- Pads the left side of a bent steel tube that supports a rider under the arm; a second piece pads the other side. The plane of the bend divides them.
- The tube is 25.4 mm in diameter. Datum: its elbow, where the two centre lines meet, 46 mm above a flat rail.
- The short leg runs 125 mm from the elbow, sinking toward the rail by 5.5 degrees. The long leg runs 254 mm, at 68 degrees to the rail. The bend's radius is 56 mm.
- A 6.35 mm steel plate stands between rail and short leg, from 30 to 116 mm before the elbow.
- Up to 981 N may rest on one support. The rider must not feel the tube or its end.
- A stretch cover, 1.2 mm thick, goes over both pieces.
- Two a machine: 800 a year.

A closed sleeve is hard to push round this bend, so the padding is split along the bend's plane. Each half comes straight out of an open mould and is glued to the tube from its own side.

Round the long leg the outside radius is 44.6 mm, which leaves 32 mm of foam over the tube. Spread over 200 mm of arm and chest, 981 N then presses with about 55 kPa. Toward the tube the load narrows to 25.4 mm, which makes about 190 kPa. Soft seat foam is squeezed flat well below that, and the rider would feel the tube. So this piece is moulded from a firm flexible polyurethane foam of about 250 kg/m³. It is ordered by hardness: it must take at least 200 kPa at half its thickness, so that 16 mm stay over the tube. The piece on the other side needs the same foam. At that density this one weighs about 0.27 kg. The foam runs about 27 mm past the tube's end, so the cut end can't be felt.

The short leg bears less on the rider and tapers to 34.6 mm radius at its nose. Its underside is cut flat, to lie on the rail.

A half-round groove takes the tube with hardly any play, for the glue. A pocket clears the steel plate by 5 mm all round, which leaves room for the welds along the plate. With a gap of only 0.5 mm, a 4 mm fillet would stand 3.5 mm into the foam and push it off the tube. The pocket's top ends inside the groove, so the foam over the tube stays whole. The outer ends are well rounded, so that the cover stretches over them without creases.

The part in build123d (millimetres):

```python
"""Left bolster foam, of firm polyurethane that takes at least 200 kPa at half its thickness.

The origin lies on the rail's top, 76 mm before the elbow and 46 mm below it.
X runs along the rail toward the elbow, Y up from the rail. The halves meet at z = 0, and this one lies at +Z.
"""

import functools
import math
from build123d import *

PLATE_HEAVY = 6.35
CLOTH = 1.2
BOLSTER_FRONT, BOLSTER_ELBOW, BOLSTER_RISE, BOLSTER_LENGTH, BOLSTER_BEND = -62, 76, 68, 282, 56
BOLSTER_R = 46
BOLSTER_NOSE_R = 36
BOLSTER_EDGE = 14
BOLSTER_CROWN = 2
BOLSTER_SEAT = 3
CORE_TUBE, CORE_MARGIN, WEB, RAIL = (25.4, 2), 28, PLATE_HEAVY, (-44, 52, 32, 9.53)
WELD_ROOM = 5  # round the steel plate, for its 4 mm fillets


def sin(degrees):
    return math.sin(math.radians(degrees))


def cos(degrees):
    return math.cos(math.radians(degrees))


def tan(degrees):
    return math.tan(math.radians(degrees))


def polar(r, angle):
    return (r * cos(angle), r * sin(angle))


def face_up(edges):
    face = Face(Wire(edges))
    return face if face.normal_at().Z > 0 else -face


def rounded(corners):
    """A face from corners (x, y) or (x, y, radius)."""
    points, turns, edges = [Vector(*c[:2]) for c in corners], [], []
    for k, (p, c) in enumerate(zip(points, corners)):
        r = c[2] if len(c) > 2 else 0
        a, b = (points[k - 1] - p).normalized(), (points[(k + 1) % len(points)] - p).normalized()
        half = a.get_angle(b) / 2
        turns.append((p + a * r / tan(half), p + (a + b).normalized() * (r / sin(half) - r), p + b * r / tan(half)) if r else (p, p, p))
    for before, turn in zip(turns[-1:] + turns, turns):
        edges += [Edge.make_line(before[2], turn[0])] + ([Edge.make_three_point_arc(*turn)] if turn[0] != turn[2] else [])
    return face_up(edges)


BOLSTER_CONE = math.degrees(math.atan((BOLSTER_R - BOLSTER_NOSE_R) / (BOLSTER_ELBOW - BOLSTER_FRONT - 34)))
BOLSTER_NOSE = Vector(BOLSTER_FRONT, BOLSTER_NOSE_R * cos(BOLSTER_CONE) - BOLSTER_SEAT)
BOLSTER_CORNER = BOLSTER_NOSE + Vector(1, tan(BOLSTER_CONE)) * (BOLSTER_ELBOW - BOLSTER_FRONT)
SHORT_WAY, LONG_WAY = Vector(*polar(1, BOLSTER_CONE)), Vector(*polar(1, BOLSTER_RISE))
BOLSTER_TANGENT = BOLSTER_BEND * tan((BOLSTER_RISE - BOLSTER_CONE) / 2)
CORE_PATH = [tuple(BOLSTER_NOSE + SHORT_WAY * 14), tuple(BOLSTER_CORNER), tuple(BOLSTER_CORNER + LONG_WAY * (BOLSTER_LENGTH - CORE_MARGIN))]


@functools.cache
def half_bolster(wall=0.0):
    """The half at +Z, whole along its underside."""
    big, small, edge = BOLSTER_R - wall, BOLSTER_NOSE_R - wall, BOLSTER_EDGE - wall
    start, end = BOLSTER_CORNER - SHORT_WAY * BOLSTER_TANGENT, BOLSTER_CORNER + LONG_WAY * BOLSTER_TANGENT
    short, long = (start - BOLSTER_NOSE).length - wall, BOLSTER_LENGTH - BOLSTER_TANGENT - wall
    with BuildPart() as part:
        for at, way, profile in ((start, SHORT_WAY, [(-short - BOLSTER_CROWN, 0), (0, 0), (0, big), (-short, small, edge)]), (end, LONG_WAY, [(0, 0), (long + BOLSTER_CROWN, 0), (long, big, edge), (0, big)])):
            revolve(Plane(at, x_dir=way, z_dir=(0, 0, 1)) * rounded(profile), Axis(at, way), 180)
        across = SHORT_WAY.rotate(Axis.Z, 90)
        arch = Face(Wire([Edge.make_three_point_arc(start - across * big, start + Vector(0, 0, big), start + across * big), Edge.make_line(start + across * big, start - across * big)]))
        revolve(arch, Axis(start + across * BOLSTER_BEND, (0, 0, 1)), BOLSTER_RISE - BOLSTER_CONE)
    return part.part


ABOVE_RAIL = Plane((0, 0, 0), z_dir=(0, 1, 0))


def web_outline(play=0.0):
    x0, x1 = RAIL[0] + 4 - play, RAIL[1] - 6 + play

    def top(x):
        return BOLSTER_NOSE.Y + (x - BOLSTER_NOSE.X) * tan(BOLSTER_CONE) - CORE_TUBE[0] / 2 / cos(BOLSTER_CONE) + play  # ends inside the tube's groove

    return rounded([(x0, -play), (x1, -play), (x1, top(x1)), (x0, top(x0))])


@functools.cache
def bolster_filling():
    with BuildPart() as part:
        add(half_bolster(CLOTH + 0.2))
        split(bisect_by=ABOVE_RAIL)
    return part.part


@functools.cache
def make_left_bolster_foam():
    with BuildPart() as part:
        add(bolster_filling())
        with BuildLine() as path:
            FilletPolyline(*CORE_PATH, radius=BOLSTER_BEND)
        with BuildSketch(Plane(CORE_PATH[0], z_dir=SHORT_WAY)):
            Circle(CORE_TUBE[0] / 2 + 0.05)
        sweep(path=path.wire(), mode=Mode.SUBTRACT)
        extrude(web_outline(WELD_ROOM), WEB / 2 + WELD_ROOM, mode=Mode.SUBTRACT)
    return part.part


result = make_left_bolster_foam()
```
